Inside the sleeve of a rescue boat's waterjet, this part leads water past the motor's tail to the impeller, and holds the nozzle true to the shaft. z forward from the jet's aft end, in mm.
- Sleeve bore: 140.9 across at z 96, 142.8 at z 142. Its M4 screws come in radially at z 105 and 123, at 0, 90, 180 and 270°.
- Motor tail: 38 across, z 98 to 127, then a step to 44.
- Nozzle: joins at z 96, bore 111.6, six M4 screws through its 4.5 mm holes on a 126 circle, the first at 15°. The impeller runs in it with about 1 mm gap, which must hold.
- Passes 205 N and 3.5 N m from nozzle to sleeve.
- Salt water with sand; 600 a year.

The tip gap rules here. A hub bored 38.2 mm fits the motor's tail with 0.1 mm a side, so the duct is centred on the shaft and not on the thin sleeve. The nozzle follows less closely: its joint is flat, and its 4.5 mm holes let it shift 0.25 mm on the M4 screws. Together the two plays can take 0.35 mm of the 1 mm gap on one side. The 0.65 mm left there misses the brief, so the nozzle must be centred on the impeller as it is fitted: three plastic strips 1 mm thick, one over each blade's tip, stay in the gap until the six screws are tight, and are then drawn out aft.

Thin struts joined to a curved duct suit investment casting. A356 is stiff and pours well; a coating keeps salt off. Only the nozzle's joint face and the hub are milled, and the threads tapped.

A bell mouth gathers water from nearly the full sleeve down to the 111.6 mm duct. Its lip ends 0.5 mm short of the sleeve, room for a bead of sealant against air. Four struts, 4 mm thick in the middle and thinner toward both edges, disturb the stream little and draw from a die that parts through them. They flare into hub and duct.

Four pads, 9 mm wide, stop 0.15 mm short of the sleeve and take its screws. Six bosses, run up into the bell, take the nozzle's.

The model, in FreeCAD:

```python
"""Vane housing."""

import math
import FreeCAD as App
import Part
from FreeCAD import Vector

X, Y, Z = Vector(1, 0, 0), Vector(0, 1, 0), Vector(0, 0, 1)
ORIGIN = Vector(0, 0, 0)
SLEEVE_D = 152
SLEEVE_END_D = 143
SLEEVE_WALL = 3
SLEEVE_COLLAR = 222
VANE_ANGLES, VANE_SCREW_ZS = range(0, 360, 90), (105, 123)
TAIL_END = 98
TAIL_D = 38
TAIL_SHOULDER = 127
HUB_D = 44
DUCT_R, DUCT_WALL, JOINT_Z, BELL_FROM, BELL_TO, BELL_R, SEALANT_T = 55.8, 3, 96, 128, 142, 68.5, 0.5
STRUT_T, STRUT_AFT, STRUT_MID, PAD_W, PAD_PLAY = 4, 100, 115, 9, 0.15  # the four cast pads are bedded in sealant, and the thin sleeve gives between them
NOZZLE_SCREW_R = 63
NOZZLE_ANGLES = range(15, 360, 60)


def polyline(*corners):
    """A wire in the XZ plane through (radius, z) corners."""
    return Part.makePolygon([Vector(r, 0, z) for r, z in corners])


def arc(*points):
    """An arc in the XZ plane through three (radius, z) points."""
    return Part.Arc(*[Vector(r, 0, z) for r, z in points]).toShape()


def turned(profile):
    """A round piece about z, from the closed wire of its half section."""
    return Part.Face(profile).revolve(ORIGIN, Z, 360)


def spoke(angle, r, z):
    """A place on a jet's side, with its z pointing out from the axis."""
    return App.Placement(ORIGIN, App.Rotation(Z, angle)) * App.Placement(Vector(r, 0, z), App.Rotation(Y, 90))


def ring_of(angles, r, z=0.0):
    return [App.Placement(Vector(r * math.cos(math.radians(a)), r * math.sin(math.radians(a)), z), App.Rotation()) for a in angles]


FLIP = App.Placement(ORIGIN, App.Rotation(X, 180))


def sleeve_radius(z):
    return (SLEEVE_END_D + (SLEEVE_D - SLEEVE_END_D) * min(z / SLEEVE_COLLAR, 1)) / 2


TAP_DRILL = {3: 2.5, 4: 3.3, 5: 4.2, 12: 10.5}
PITCH = {3: 0.5, 4: 0.7, 5: 0.8, 6: 1, 8: 1.25, 12: 1.5, 16: 1, 22: 1.5}


def drilled_depth(d, deep):
    return deep + 1.6 * PITCH[d]


def tapped(d, deep):
    """A blind tapped hole down from z = 0, ending in the point of a 140 degree drill."""
    r, end = TAP_DRILL[d] / 2, drilled_depth(d, deep)
    return turned(polyline((0, 1), (0, -end - r * math.tan(math.radians(20))), (r, -end), (r, -deep), (d / 2, -deep), (d / 2, 1), (0, 1)))


def pad_radius(z):
    return sleeve_radius(z) - SLEEVE_WALL - PAD_PLAY


VANE_TAPS = [*((at * FLIP, 4, 7.7) for at in ring_of(NOZZLE_ANGLES, NOZZLE_SCREW_R, JOINT_Z)), *((spoke(a, pad_radius(z), z), 4, 8.1) for a in VANE_ANGLES for z in VANE_SCREW_ZS)]
VANE_BORE, BELL_PARTING = TAIL_D + 0.2, BELL_TO - DUCT_WALL / 2
BELL = ((DUCT_R, BELL_FROM), (DUCT_R + 3.5, BELL_TO - 4.5), (BELL_R, BELL_TO))  # the duct's rounded mouth


def strut_section(r, flare):
    """The strut's streamlined outline at radius r."""
    curve = Part.BSplineCurve()
    curve.interpolate(
        Points=[Vector(r, 0.8 + flare, STRUT_AFT), Vector(r, STRUT_T / 2 + flare, STRUT_MID), Vector(r, 0.9 + flare, TAIL_SHOULDER - 1.5)],
        Tangents=[Vector(0, 0.2, 1), Vector(0, 0, 1), Vector(0, -0.3, 1)],
        TangentFlags=[True, True, True],
    )
    flank = curve.toShape()
    other = flank.mirror(ORIGIN, Y)
    start, end = curve.StartPoint, curve.EndPoint
    fore = Part.makeLine(end, Vector(end.x, -end.y, end.z))
    aft = Part.makeLine(Vector(start.x, -start.y, start.z), start)
    return Part.Wire([flank, fore, other, aft])


def vane_casting(stock):
    """Bell mouth and duct, four struts to the hub round the motor's tail, and pads for the sleeve's screws; stock on the aft face and in the hub."""
    aft, lip = JOINT_Z - stock, pad_radius(BELL_TO) + PAD_PLAY - SEALANT_T

    # pads
    ring = turned(polyline((DUCT_R, aft), (pad_radius(aft), aft), (pad_radius(BELL_PARTING), BELL_PARTING), (DUCT_R, BELL_PARTING), (DUCT_R, aft)))
    ring = ring.rotated(ORIGIN, Z, 45)  # keeps the seam clear of the pads
    bar = Part.makeBox(SLEEVE_D, PAD_W, BELL_TO, Vector(-SLEEVE_D / 2, -PAD_W / 2, 0))
    pads = ring.common(bar.fuse(bar.rotated(ORIGIN, Z, 90)))

    # bosses for the nozzle's screws, run up into the bell
    height = BELL_TO - 1 - aft
    boss = Part.makeCylinder(4.2, height, Vector(NOZZLE_SCREW_R, 0, aft))
    boss = boss.rotated(Vector(NOZZLE_SCREW_R, 0, 0), Z, 180)  # seam inside the web
    boss = boss.fuse(Part.makeBox(7, 5, height, Vector(DUCT_R + 4 - 3.5, -2.5, aft)))
    bosses = [boss.rotated(ORIGIN, Z, a) for a in NOZZLE_ANGLES]

    # streamlined, and flared into hub and duct
    strut = Part.makeLoft([strut_section(r, flare) for r, flare in ((HUB_D / 2 - 1, 2), (HUB_D / 2 + 0.8, 0.4), (HUB_D / 2 + 2.5, 0), (DUCT_R - 2.5, 0), (DUCT_R - 0.9, 0.4), (DUCT_R + 0.7, 2))], True, True)
    struts = [strut.rotated(ORIGIN, Z, a) for a in VANE_ANGLES]

    body = turned(Part.Wire([
        polyline((0, aft), (DUCT_R + DUCT_WALL, aft), (DUCT_R + DUCT_WALL, BELL_FROM)),
        arc((DUCT_R + DUCT_WALL, BELL_FROM), (BELL[1][0] + 2.3, BELL[1][1] - 2), (BELL_R, BELL_TO - DUCT_WALL)),
        polyline((BELL_R, BELL_TO - DUCT_WALL), (lip, BELL_TO - DUCT_WALL), (lip, BELL_TO), (0, BELL_TO), (0, aft)),
    ]))
    inside = turned(Part.Wire([
        arc(*BELL),
        polyline(BELL[2], (BELL_R, BELL_TO + 1), (0, BELL_TO + 1), (0, aft - 1), (DUCT_R, aft - 1), BELL[0]),
    ]))
    casting = body.multiFuse([pads, *bosses]).cut(inside)

    hub = Part.makeCylinder(HUB_D / 2, TAIL_SHOULDER - 1 - TAIL_END, Vector(0, 0, TAIL_END))
    casting = casting.multiFuse([*struts, hub])
    casting = casting.cut(Part.makeCylinder(VANE_BORE / 2 - stock, BELL_TO))
    return casting.removeSplitter()


housing = vane_casting(0).cut([tapped(d, deep).transformed(at.toMatrix()) for at, d, deep in VANE_TAPS])

result = housing
Part.show(result)
```
